A small quadcopter's hollow front arm is open underneath, and this part closes it, holds the lower shaft bush and stands the aircraft on the ground, 29 mm below the seam. Measured from the rotor axis and the seam, x outboard, the arm is 11 mm wide and ends in a round pod of 9.6 mm outer and 8.5 mm inner radius, which a step 12.4 mm wide joins from x −9 and a band of 9 mm radius about x 1.7 thickens outboard up to z 3.5, with a window 4.6 mm wide from z 1.5 to 3.6 at its outboard end; screws of 1.2 mm enter the arm at (−10.8, ±5.9) and (−40, 0), its root walls inboard of x −50 stand 7.4 mm apart, an 8 mm motor lies from x −10 to −26 at z 2.8, and the 4 × 2 mm bush has its underside at z −1.6. A hard landing puts 10 N on the foot, folded rotor blades pass 5 mm under the seam beneath the arm, and 200,000 are made a year.

The bush must line up with its twin in the arm, and the foot's load must reach the pod without leaning on the screws alone. A pilot ring of 8.44 mm radius therefore rises 3.2 mm into the pod, and a hook 3.6 mm wide snaps into the window with a 0.4 mm barb.

I mould cover and leg as one ABS piece, parted on the seam. Under the arm it is 2.4 mm deep, which leaves the folded blades their room. Two ribs clamp the motor, and a tongue 7.1 mm wide closes the root.

The leg is flat in section and turned 30°, and tapers from 7.5 × 4.5 to 6.4 × 3.6 mm. Solid, it would be far thicker than the 1.1 mm walls, so a flute in its back, open at the foot, cores it without a slide. A slot under the hook lets the mould form the barb.

The root is this slim because one of 11.5 × 6.6 mm, even with a pocket beside the bush, would still be about 4.7 mm thick beside the flute, over four times the walls, and would sink and cool slowly. At 7.5 × 4.5 mm about x 1.3 it is about 2.6 mm at most, still over twice the walls, so it cools last. A rib at each of its corners, 1 mm thick and 6 mm high at the leg, runs out under the pod to a radius of 7.4 mm, where the pilot ring begins, and carries the foot's load into the floor.

CAD program (FreeCAD, mm):

```python
"""Front left cover. The origin is on the rotor axis, 8 mm above the seam, and z points up."""

import math
import FreeCAD as App
import Part
from FreeCAD import Vector

ORIGIN, UP = Vector(0, 0, 0), Vector(0, 0, 1)
DRAFT, FINE_DRAFT, SHUT_OFF = 1, 0.6, 3  # the last where the mould's halves shut on each other
WALL, RIB = 1.1, 1
CRUSH = 0.09
CRUSH_RIB = 0.7
SMALL_CLEAR = 1.35
SMALL_HEAD_ROOM = 2.5
SCREW_SEAT = 1
FRONT_TOP = 37
ARM_W = 11
ARM_SEAM = -8
ARM_H = 10.4
POD_R = 9.6
POD_H = 10.7
BAND_R = 9
BAND_X = 1.7
BAND_TOP = -4.5
BAND_NOTCH_H = 2
HAUNCH_X, HAUNCH_W, HAUNCH_CORNER = -9, 12.4, 0.6
EAR = (-10.8, 5.9)
EAR_D = 4.6
ARM_SCREW_X = -40
COVER_END_X = -50
TONGUE_END_X = -57.5
NECK_WALL = 1.8
LEG_TOP, LEG_TIP = (1.3, 4.5, 7.5), (1.3, 3.6, 6.4)  # middle, thickness and width; a thicker root would sink
LEG_TWIST = -30  # its flat section is turned against the arm
LEG_FLUTE, LEG_RIB_H = 3.8, 6  # it is cored by a flute in its back; height of the ribs at its root
POD_LIP_R, POD_LIP_TOP = (7.4, POD_R - WALL - 0.06), -4.8  # the cover's pilot ring inside the pod
HOOK_W, HOOK_BARB, HOOK_Z = 3.6, 0.4, BAND_TOP - BAND_NOTCH_H + 0.08  # the cover's hook behind the band's notch
MOTOR_D = 8
MOTOR_L = 16
MOTOR_X, MOTOR_Z, SADDLE_X = -10, -5.2, (-14.3, -23.8)
BUSH_D = 4
LOWER_BUSH_Z = WALL - POD_H


def polar(r, angle):
    return r * math.cos(math.radians(angle)), r * math.sin(math.radians(angle))


def tan(angle):
    return math.tan(math.radians(angle))


def poly(points):
    """A face in the XZ plane."""
    outline = [Vector(x, 0, z) for x, z in points]
    return Part.Face(Part.makePolygon(outline + outline[:1]))


def rect(x0, y0, x1, y1, z, radius=0):
    """A rectangular wire at height z."""
    if not radius:
        return Part.makePolygon([Vector(x, y, z) for x, y in ((x0, y0), (x1, y0), (x1, y1), (x0, y1), (x0, y0))])
    r, k = radius, radius * (1 - math.sqrt(0.5))
    curves = [
        Part.LineSegment(Vector(x0 + r, y0, z), Vector(x1 - r, y0, z)),
        Part.Arc(Vector(x1 - r, y0, z), Vector(x1 - k, y0 + k, z), Vector(x1, y0 + r, z)),
        Part.LineSegment(Vector(x1, y0 + r, z), Vector(x1, y1 - r, z)),
        Part.Arc(Vector(x1, y1 - r, z), Vector(x1 - k, y1 - k, z), Vector(x1 - r, y1, z)),
        Part.LineSegment(Vector(x1 - r, y1, z), Vector(x0 + r, y1, z)),
        Part.Arc(Vector(x0 + r, y1, z), Vector(x0 + k, y1 - k, z), Vector(x0, y1 - r, z)),
        Part.LineSegment(Vector(x0, y1 - r, z), Vector(x0, y0 + r, z)),
        Part.Arc(Vector(x0, y0 + r, z), Vector(x0 + k, y0 + k, z), Vector(x0 + r, y0, z)),
    ]
    return Part.Wire([c.toShape() for c in curves])


def slab(x0, y0, x1, y1, z0, z1, taper=DRAFT, radius=0):
    """A rectangular block from z0 to z1; it narrows toward z1 by the taper."""
    d = abs(z1 - z0) * tan(taper)
    if radius:
        ends = [rect(x0, y0, x1, y1, z0, radius), rect(x0 + d, y0 + d, x1 - d, y1 - d, z1, radius - d)]
        return Part.makeLoft(ends, True, True)
    a, b = (0, d) if z1 < z0 else (d, 0)  # inset at the top and at the bottom
    # A wedge narrows along its y, which is then turned to point down
    wedge = Part.makeWedge(x0 + a, -max(z0, z1), y0 + a, y0 + b, x0 + b,
                           x1 - a, -min(z0, z1), y1 - a, y1 - b, x1 - b)
    return wedge.rotated(ORIGIN, Vector(1, 0, 0), -90)


def peg(x, y, d, z0, z1, taper=0):
    """A round boss, d across at z0, that narrows down toward z1."""
    high = z0 - z1
    if taper:
        return Part.makeCone(d / 2 - high * tan(taper), d / 2, high, Vector(x, y, z1))
    return Part.makeCylinder(d / 2, high, Vector(x, y, z1))


def bush_seat(z0, z1):
    """The room for a bush from its mouth at z0 to z1: a lead-in, and six ribs that the bush crushes."""
    rib = peg(BUSH_D / 2 - CRUSH + CRUSH_RIB / 2, 0, CRUSH_RIB, z0, z1)
    seat = peg(0, 0, BUSH_D, z0, z1).cut([rib.rotated(ORIGIN, UP, 60 * k) for k in range(6)])
    seat = seat.fuse(peg(0, 0, BUSH_D + 0.5, z0, z0 - 0.4, 45))
    return seat.rotated(ORIGIN, UP, 30)


def screw_wells(spots, z_seat, z_out, clear, head_room):
    """A clearance hole through the seat under z_seat, and room for head and driver down to z_out."""
    wells = [peg(x, y, clear, z_seat + 0.5, z_seat - SCREW_SEAT - 0.1) for x, y in spots]
    wells += [peg(x, y, head_room, z_seat - SCREW_SEAT, z_out, -FINE_DRAFT) for x, y in spots]
    return wells


def haunch(inset, z0, z1):
    """The step between arm and pod."""
    half = HAUNCH_W / 2 - inset
    return slab(HAUNCH_X + inset, -half, 0, half, z0, z1, DRAFT, 0 if inset else HAUNCH_CORNER)


def motor_bed():
    """The motor's seat in the ribs."""
    return Part.makeCylinder(MOTOR_D / 2 - CRUSH, MOTOR_L, Vector(MOTOR_X - MOTOR_L, 0, MOTOR_Z), Vector(1, 0, 0))


def ears():
    return [(EAR[0], EAR[1]), (EAR[0], -EAR[1])]


def on_leg(shape, x, angle=LEG_TWIST):
    """Turns a shape about z and moves it to the leg's middle."""
    return shape.rotated(ORIGIN, UP, angle).translated(Vector(x, 0, 0))


def leg_form():
    """The left front leg as one solid."""
    sections = []
    for z, (x, thick, wide) in ((-POD_H, LEG_TOP), (-FRONT_TOP, LEG_TIP)):
        sections.append(on_leg(rect(-thick / 2, -wide / 2, thick / 2, wide / 2, z, 0.45 * thick), x))
    form = Part.makeLoft(sections, True, True)
    return form.makeFillet(0.7, [e for e in form.Edges if e.CenterOfMass.z < -FRONT_TOP + 0.1])


def leg_ribs():
    """From each corner of the leg's root a rib runs out under the pod, as far as the pilot ring."""
    x, thick, wide = LEG_TOP
    corner = math.degrees(math.atan2(wide, thick))
    low_half = RIB / 2 - LEG_RIB_H * tan(FINE_DRAFT)
    ribs = []
    for turn in (corner, -corner, 180 - corner, 180 + corner):
        angle = LEG_TWIST + turn
        along, across = polar(x, angle)
        reach = math.sqrt(POD_LIP_R[0] ** 2 - across ** 2) - along
        root = rect(thick / 2, -RIB / 2, reach, RIB / 2, -POD_H)
        end = rect(thick / 2, -low_half, wide / 2, low_half, -POD_H - LEG_RIB_H)
        ribs.append(on_leg(Part.makeLoft([root, end], True, True), x, angle))
    return ribs


def leg_flute():
    """It is open at the foot, so that the mould draws it downward."""
    x, thick, _ = LEG_TIP
    flute = slab(-thick - 1, -LEG_FLUTE / 2, thick / 2 - WALL - 0.2, LEG_FLUTE / 2, -FRONT_TOP - 0.1, -POD_H, FINE_DRAFT, 1.4)
    return on_leg(flute, x)


def cover_form(inset):
    """An arm's cover as one solid, or the room inside it."""
    top, half = ARM_SEAM + (0.5 if inset else 0), ARM_W / 2 - inset
    arm = slab(COVER_END_X + 1.5 * inset, -half, 0, half, top, inset - ARM_H)
    slope = poly([(COVER_END_X - 1, ARM_SEAM + 1.2 * inset), (COVER_END_X + 3.8, 1.2 * inset - ARM_H - 0.5), (COVER_END_X - 1, -ARM_H - 1)])
    arm = arm.cut(slope.translated(Vector(0, -8, 0)).extrude(Vector(0, 16, 0)))
    pod = peg(0, 0, 2 * (POD_R - inset), top, inset - POD_H, DRAFT)
    band = peg(BAND_X, 0, 2 * (BAND_R - inset), top, inset - POD_H, DRAFT)
    band = band.rotated(Vector(BAND_X, 0, 0), UP, 180)  # so that its seam lies within the pod
    parts = [haunch(inset, top, inset - ARM_H), pod, band]
    if not inset:
        parts += [leg_form(), *leg_ribs()]
    return arm.multiFuse(parts)


def pod_part(profile, y0, y1, taper=FINE_DRAFT):
    """A profile turned about the rotor's axis; what lies between y0 and y1 is kept."""
    ring = poly([(-r, z) for r, z in profile]).revolve(ORIGIN, UP, 360)
    return ring.common(slab(-15, y0, 15, y1, -POD_H - 1, 0, taper))


def front_solid(shape):
    return max(shape.Solids, key=lambda s: s.CenterOfMass.x)


def hook_slot():
    """The mould reaches the underside of the hook's barb through this."""
    inner, outer, lean = POD_LIP_R[1], POD_R - 0.05, (HOOK_Z + POD_H + 1) * tan(SHUT_OFF)
    slot = pod_part([(inner - 0.05, -POD_H - 1), (outer + lean, -POD_H - 1), (outer, HOOK_Z), (inner, HOOK_Z)], -HOOK_W / 2 - lean, HOOK_W / 2 + lean, SHUT_OFF)
    return front_solid(slot)


def arm_cover():
    half, (inner, outer), clear = ARM_W / 2, POD_LIP_R, HOOK_W / 2 + WALL
    screws = [*ears(), (ARM_SCREW_X, 0)]
    # The pilot ring lines the lower bush up with the upper one, and with the hook it carries the leg's moment into the pod
    lip = [(inner, -POD_H + 0.5), (outer, -POD_H + 0.5), (outer, ARM_SEAM), (outer - 0.05, POD_LIP_TOP - 0.5), (outer - 0.35, POD_LIP_TOP), (inner + 0.06, POD_LIP_TOP)]
    lips = [pod_part(lip, clear, 15), pod_part(lip, -15, -clear)]
    # Below the seam the ring is solid out to the wall
    backing = [(inner + 0.5, -POD_H + 0.5), (POD_R + 0.7, -POD_H + 0.5), (POD_R + 0.7, ARM_SEAM), (inner + 0.5, ARM_SEAM)]
    hook = [(inner, -POD_H + 0.5), (outer, -POD_H + 0.5), (outer, HOOK_Z), (outer + HOOK_BARB, HOOK_Z), (outer + HOOK_BARB, HOOK_Z + 0.5), (outer - 0.2, BAND_TOP - 0.2), (inner + 0.06, BAND_TOP - 0.2)]

    inside = [slab(x - RIB / 2, -half, x + RIB / 2, half, ARM_SEAM, -ARM_H, 0).cut(motor_bed()) for x in SADDLE_X]
    inside += [peg(x, y, EAR_D + 0.1, ARM_SEAM, -POD_H) for x, y in screws]
    inside.append(peg(0, 0, BUSH_D + 2 * WALL, ARM_SEAM, -POD_H).cut(bush_seat(ARM_SEAM, LOWER_BUSH_Z)))
    inside += [pod_part(backing, clear, 15), pod_part(backing, -15, -clear)]
    room = cover_form(WALL).cut(inside)

    cover = cover_form(0).multiFuse([peg(x, y, EAR_D, ARM_SEAM, -ARM_H - 0.15, DRAFT) for x, y in ears()])
    cover = cover.cut(room)
    cover = cover.multiFuse([*lips, front_solid(pod_part(hook, -HOOK_W / 2, HOOK_W / 2))])
    cover = cover.cut([hook_slot(), leg_flute()])
    tongue = half - NECK_WALL - 0.15  # it closes the root and locates the cover
    cover = cover.fuse(slab(TONGUE_END_X, -tongue, COVER_END_X + 1.4, tongue, ARM_SEAM, ARM_SEAM + RIB, 0))
    cover = cover.cut(screw_wells(screws, ARM_SEAM, -POD_H, SMALL_CLEAR, SMALL_HEAD_ROOM))
    return cover.removeSplitter()


result = arm_cover()
Part.show(result)
```
